- Covers the top of a square steel tower, 720 wide, that houses a lifting ram.
- Datum: tower axis, at the top edge of its walls.
- Four posts, 20 in diameter, end at z = 112 at (±257, ±257), each with an M8 thread. A flat lid, 556 square, is screwed to them over this part.
- Ram and valves come out upward: 400 square clear.
- The sides must line up with a console on the next tower, which leans in 65 over a height of 113.
- The tower's corner at +x, -y is rounded to R80; a separate piece closes the cap there.
- At +x, +y an emergency stop button, 40 across, stands at (312, 312), up to z = 29. It must be free to the hand.
- Behind the button an upright plate, 8 thick with its face on x + y = 586, closes the tower's corner up to z = 108. Its edges follow the cap's slope, 0.5 inside the sheet.
- Need: 20 a year.

Twenty a year rules out a press tool, so the cap is one laser-cut sheet of 3 mm DC01 with four flanges bent down at 60°, which gives the 65 in 113. The sheet's end is square to the slope, so its inner edge hangs lowest: on flanges that ran down the full 113 it would clear the walls by only 0.65 mm. A flange bent 1° too steep swings in by 125 × sin 1° = 2.2 mm, sinks by 1.1 mm and would strike them. The flanges are therefore cut 2 mm shorter at the foot, which lifts it by 1.7 mm: the inner edge clears the walls by 2.4 mm, and by 1.3 mm after such a bend. The designers of the closing piece and, to stay in line, of the console are asked to cut theirs 2 mm shorter too. The plate behind the stop button lies 0.5 mm inside the flanges, and the same bend strikes it. Its designer is asked to cut its sloping edges back by 3 mm, which leaves a gap of 2.8 mm.

The four corners differ. Two are mitred, welded and dressed. At the round corner the flanges stop at 280 from the axis and leave a quarter circle for the closing piece. At the stop button they end at 270 to 280, clear of its head, and the corner stays open.

The top has a 470 mm square opening, more than the ram needs. The rim left is 56 mm wide and rests on all four posts. Four 9 mm holes let the lid's M8 screws pass, so the lid clamps the cap and it needs no screws of its own.

The part in CadQuery (millimetres):

```python
"""Right cap. z = 0 is its top face, 115 above the top edge of the tower's walls."""

import math
import cadquery as cq

SHOULDER, TOP = 707, 822
HALF = 360
SKIN = 3
CORNER, ROUND = 90, 80  # from the tower's +x, +y corner to the flanges' ends at the foot; radius of its +x, -y corner
POD_AT, ROUND_AT = HALF - CORNER, HALF - ROUND
EDGE_BREAK = 0.3  # on the cut edges that a hand meets; it is drawn on the plates and sawn bars that fit neither tumbler nor mill, which are dressed to it by hand
PILLAR_AT = 257
CAP_FOOT, CAP_IN, CAP_OPENING, CAP_NICHE = SHOULDER + 2, 65, 470, 280
SLOPE = math.degrees(math.atan2(TOP - CAP_FOOT, CAP_IN))
CAP_SETBACK = 2 * SKIN * math.tan(math.radians(SLOPE / 2))
CAP_FLAT = HALF - CAP_IN - CAP_SETBACK
CAP_FLANGE = math.hypot(CAP_IN, TOP - CAP_FOOT) - CAP_SETBACK - 2  # 2 short at the foot, so that a flange bent 1 degree too steep still clears the walls
CLEARANCE = {3: 3.4, 4: 4.5, 5: 5.5, 6: 6.6, 8: 9, 10: 11, 12: 13.5, 14: 15.5, 16: 17.5}  # ISO 273


def flange(span, angle, corners, t, broken):
    """A flange that is folded down at the x axis, with its cut edges chamfered."""
    sheet = (
        cq.Workplane("XY")
        .polyline(corners)
        .close()
        .extrude(-t)
        .edges("not(|Z or <Y)")
        .chamfer(broken)
        .rotate((0, 0, -2 * t), (1, 0, -2 * t), -angle)
    )
    profile = (
        cq.Sketch()
        .polygon([(span[0], 0), (span[1], 0), (span[1], -t), (span[0], -t), (span[0], 0)])
        .vertices()
        .chamfer(broken - 0.1)  # a little lighter round the bend
    )
    fold = cq.Workplane("XZ").placeSketch(profile).revolve(angle, (0, -2 * t, 0), (-1, -2 * t, 0))
    return sheet.union(fold)


LID_SCREWS = [(a * PILLAR_AT, b * PILLAR_AT) for a in (-1, 1) for b in (-1, 1)]
CAP_EDGES = [90 * k for k in range(4)]  # +y, -x, -y, +x


def is_broken(edge):
    """The opening, and over the stop button."""
    middle = edge.Center()
    return max(abs(middle.x), abs(middle.y)) < PILLAR_AT or min(middle.x, middle.y) > CAP_NICHE


a, s = CAP_FLAT, CAP_FLANGE
mitre = a - 2, a + SKIN * math.sin(math.radians(SLOPE)) + s * math.cos(math.radians(SLOPE)) - 0.3  # half widths at the bend and at the foot
niche, cone = (CAP_NICHE, POD_AT), (ROUND_AT, ROUND_AT)

opening = cq.Workplane("XY").rect(CAP_OPENING, CAP_OPENING).extrude(-SKIN).edges("|Z").fillet(30)
part = (
    cq.Workplane("XY")
    .polyline([(a, -a), (a, CAP_NICHE), (CAP_NICHE, a), (-mitre[0], a), (-a, mitre[0]), (-a, -mitre[0]), (-mitre[0], -a)])
    .close()
    .extrude(-SKIN)
    .edges(cq.selectors.NearestToPointSelector((a, -a, -SKIN / 2)))
    .fillet(a - ROUND_AT)
    .cut(opening)
    .edges("not |Z")
    .filter(is_broken)
    .chamfer(EDGE_BREAK)
    .pushPoints(LID_SCREWS)
    .hole(CLEARANCE[8])
)

for turn, (left, right) in zip(CAP_EDGES, ((mitre, niche), (mitre, mitre), (cone, mitre), (niche, cone))):
    sides = [[(top, 0), (top + 3.5, 3), (foot, s)] if (top, foot) == mitre else [(top, 0), (foot, s)] for top, foot in (left, right)]
    corners = sides[1] + [(-x, y) for x, y in sides[0][::-1]]
    part = part.union(
        flange((-left[0], right[0]), SLOPE, corners, SKIN, EDGE_BREAK)
        .translate((0, a, 0))
        .rotate((0, 0, 0), (0, 0, 1), turn)
    )

result = part
```
